A laboratory reader warms microplates from above. This part spreads the heat of a 40 W foil bonded to its upper face. Datum: the centre of its four fixing points, x forward, y right.

- Hangs under a deck from M3 screws at x ±95, y ±162. Its upper face lies 12 mm below the deck; parts on the moving tray reach up to 20 mm below the deck.
- The microplate sweeps x -100 to 52 and y ±163 beneath it.
- Two optical axes pass through, at (-24, -47) and (-24, 47). On each, a sleeve up to 21 mm across dips through, with a block 22 mm wide beside it that reaches 35.5 mm from the axis: forward at the first, backward at the second.
- Runs at about 50 °C, fitted at 20 °C.
- It must not throw stray light back into the wells.
- 600 a year.

Even heat over the whole sweep decides the size. At 340 mm across, the plate reaches 7 mm past the microplate at both ends; it is 212 mm deep. I choose 3 mm aluminium, which conducts well and leaves 5 mm above the tray's tallest parts.

The windows are slots 60 by 32 mm, not round holes, because each must pass a sleeve and the block beside it. The block's corners clear the slot's round end by about 2 mm. A round window for the same parts would be wider and take away more heated area over the wells.

Between 20 and 50 °C the 324 mm between screws grows 0.22 mm, or 0.11 at each end. Holes of 3.4 mm for M3 allow 0.2, so the plate stays flat. It is a flat laser-cut blank with no further machining, anodised black against reflections.

CAD program (CadQuery, mm):

```python
"""Heater plate. The brief's datum lies at x 98, y 7 here; the underside is z = 0 and the upper face z = 3."""

import cadquery as cq

CLEAR = {2.5: 2.9, 3: 3.4, 4: 4.5, 6: 6.6}


def square(a, b=None, centre=(0, 0)):
    """The corners of an a by b pattern."""
    return [(centre[0] + i * a / 2, centre[1] + j * (b or a) / 2) for i in (-1, 1) for j in (-1, 1)]


X_READ, Y_READ, Y_LUMI = 74, -40, 54
HEATER_AT, HEATER = (98, (Y_READ + Y_LUMI) / 2), (212, 340, 3)
HEATER_SCREWS = square(190, 324, HEATER_AT)
AXES = [(X_READ, Y_READ), (X_READ, Y_LUMI)]
# the block beside each sleeve lies on its station's +x side
STATIONS = [
    cq.Location((*AXES[0], 0)),
    cq.Location((*AXES[1], 0), (0, 0, 1), 180),
]
t = HEATER[2]

slots = (
    cq.Workplane("XY")
    .pushPoints([(station * cq.Location((13, 0, 0))).toTuple()[0] for station in STATIONS])
    .slot2D(60, 32)
    .extrude(t)
)
screw_holes = cq.Workplane("XY").pushPoints(HEATER_SCREWS).circle(CLEAR[3] / 2).extrude(t)

layer = (
    cq.Workplane("XY")
    .center(*HEATER_AT)
    .rect(HEATER[0], HEATER[1])
    .extrude(t)
    .edges("|Z")
    .fillet(6)
    .cut(slots)
    .cut(screw_holes)
)

result = layer
```
